The tray is the floor above a robot's drives. Datum: its underside, midway between the wheels; x points to the rear.

- Two 31 kg batteries stand at x -120 to 210, y ±173, and slide out rearward
- Support: two 15 mm bulkheads at x ±158.5; M6 at y ±212 and ±262
- Side plates at y ±294: M5 at x -120, 10, 130, z 16
- Front wall at x -241: M4 at y 0 and ±250, z 16
- Strap rods M6 at x -35 and 125, y ±180
- Motor bracket below: M6 at x 5 and 41, y -270
- A 93 mm pulley at x -80, y -234 to -262, rises to z 14
- A hex key must pass at x -80, y ±279
- Electrical boxes on top: M4 at x 19 and 101, y 245; x 10 and 70, y -217
- 28 mm cable bundles at x -108, y ±208 and x 118, y -222

I start with the sheet's thickness. Between the bulkheads the tray spans 302 mm. Spread evenly, 608 N of batteries bends it with 1.84 x 302² / 8 = 21,000 N mm. Counting only the 346 mm under the batteries, 3 mm sheet sees 40 MPa. 2 mm would see 91 MPa and sag over three times as far.

The tray is laser-cut 5052-H32, which folds well, and is powder coated. Lips 24 mm high at the sides and the front take the screws of side plates and front wall. The rear has no lip, so the batteries can slide out.

An 82 x 35 mm opening lets the pulley stand through. Holes for pressed-in nuts serve rods, bracket, boxes and front wall, where nobody could hold a loose nut. The cable holes are 35 mm, to take grommets with a 28 mm bore.

The part in OpenSCAD (millimetres):

```openscad
// Battery tray.

$fn = 96;
eps = 0.01;

SIDES = [-1, 1];
CLEAR_5 = 5.5;
CLEAR_6 = 6.6;
CLINCH_4 = 5.4;  // hole
CLINCH_6 = 8.7;
INSERT_SCREW_AT = 15.3;
MOTOR_BELT_CENTRES = 105.1;  // belt of 400
PLATE_T = 6;
SIDE_Y = 300;  // outer face of the side plates
INNER_Y = SIDE_Y - PLATE_T;
BULKHEAD_X = 151;
BULKHEAD_T = 15;
BULKHEAD_MID = BULKHEAD_X + BULKHEAD_T / 2;
TRAY_Z = 168;
TRAY_T = 3;
TRAY_LIP = 24;
TRAY_SIDE_X = 196;
TRAY_REAR = 226;
BULKHEAD_TOP_SCREWS = [-262, -212, 212, 262];
TRAY_SIDE_SCREWS = [for (x = [-120, 10, 130]) [x, TRAY_Z + 16]];
TRAY_LIP_SCREWS = [for (y = [-250, 0, 250]) [y, TRAY_Z + 16]];
TRAY_CABLE_HOLES = [[-108, -208], [-108, 208], [118, -222]];
GROMMET_HOLE = 35;
BRACKET_AXIS = 55;
BRACKET_SLOT_AT = 42;
BRACKET_SLOTS = 36;
X_SHAFT = [-80, 135];
X_MOTOR_FACE = -228;
X_MOTOR_Z = TRAY_Z - BRACKET_AXIS;
X_MOTOR = [X_SHAFT[0] + sqrt(pow(MOTOR_BELT_CENTRES, 2) - pow(X_SHAFT[1] - X_MOTOR_Z, 2)), X_MOTOR_Z];
WALL_X = -241;
WALL_Y = 285;
STRAP_X = [-35, 125];
STRAP_Y = 180;
BOARD_PLATE_FOOT = 180;
RESISTOR = [66, 44, 26];  // this and the next stand on the tray, beside the batteries
RESISTOR_AT = [60, 245];
CHARGE_DIODE = [44, 30, 36];
CHARGE_DIODE_AT = [40, -217];
EAR = 8;  // screw ears stand so far outside these two

function pair(centre, apart) = [for (s = SIDES) centre + [s * apart / 2, 0]];

X_BRACKET_SCREWS = pair([X_MOTOR[0], X_MOTOR_FACE - BRACKET_SLOT_AT], BRACKET_SLOTS);
STRAP_RODS = [for (x = STRAP_X, s = SIDES) [x, s * STRAP_Y]];
TRAY_BOX_SCREWS = concat(
    pair(RESISTOR_AT, RESISTOR[0] + 2 * EAR),
    pair(CHARGE_DIODE_AT, CHARGE_DIODE[0] + 2 * EAR)
);

bend = 2 * TRAY_T;
front = WALL_Y - 7;
rear = BOARD_PLATE_FOOT;

module circles(points, d) {
    for (p = points) translate(p) circle(d = d);
}

module box_between(x0, x1, y0, y1) {
    translate([x0, y0]) square([x1 - x0, y1 - y0]);
}

module flange_section(height, t) {
    intersection() {
        translate([-2 * t, 2 * t]) difference() {
            circle(r = 2 * t);
            circle(r = t);
        }
        box_between(-2 * t, 0, 0, 2 * t);
    }
    box_between(-t, 0, 2 * t, height);
    box_between(-2 * t - eps, -2 * t, 0, t);  // runs into the sheet
}

// A wall folded up from a sheet that lies on z = 0, radius t inside.
// Its outer face stands on the line start to end, with the sheet to the left.
module flange(start, end, height, t) {
    along = end - start;
    translate([end[0], end[1], 0])
        rotate([0, 0, atan2(along[1], along[0]) - 90])
            rotate([90, 0, 0])
                linear_extrude(height = norm(along))
                    flange_section(height, t);
}

module sheet() {
    difference() {
        union() {
            square([2 * TRAY_SIDE_X, 2 * (INNER_Y - bend)], center = true);
            box_between(WALL_X + bend, eps, -front, front);
            box_between(0, TRAY_REAR, -rear, rear);  // no lip: the batteries slide out through the rear
        }
        // the large pulley stands through
        offset(r = 5) offset(delta = -5)
            box_between(X_SHAFT[0] - 40, X_SHAFT[0] + 42, X_MOTOR_FACE - 38, X_MOTOR_FACE - 3);
        circles(TRAY_CABLE_HOLES, GROMMET_HOLE);
        // a key reaches the bearing units' set screws
        circles([for (s = SIDES) [X_SHAFT[0], s * (INNER_Y - INSERT_SCREW_AT)]], 7);
        circles([for (s = SIDES, y = BULKHEAD_TOP_SCREWS) [s * BULKHEAD_MID, y]], CLEAR_6);
        circles(concat(X_BRACKET_SCREWS, STRAP_RODS), CLINCH_6);
        circles(TRAY_BOX_SCREWS, CLINCH_4);
    }
}

module tray() {
    difference() {
        union() {
            linear_extrude(height = TRAY_T) sheet();
            for (s = SIDES)
                flange([s * TRAY_SIDE_X, s * INNER_Y], [-s * TRAY_SIDE_X, s * INNER_Y], TRAY_LIP, TRAY_T);
            flange([WALL_X, front], [WALL_X, -front], TRAY_LIP, TRAY_T);
        }
        for (p = TRAY_SIDE_SCREWS)
            translate([p[0], INNER_Y + eps, p[1] - TRAY_Z])
                rotate([90, 0, 0])
                    cylinder(d = CLEAR_5, h = 2 * INNER_Y + 2 * eps);
        for (p = TRAY_LIP_SCREWS)
            translate([WALL_X - eps, p[0], p[1] - TRAY_Z])
                rotate([0, 90, 0])
                    cylinder(d = CLINCH_4, h = TRAY_T + 2 * eps);
    }
}

tray();
```
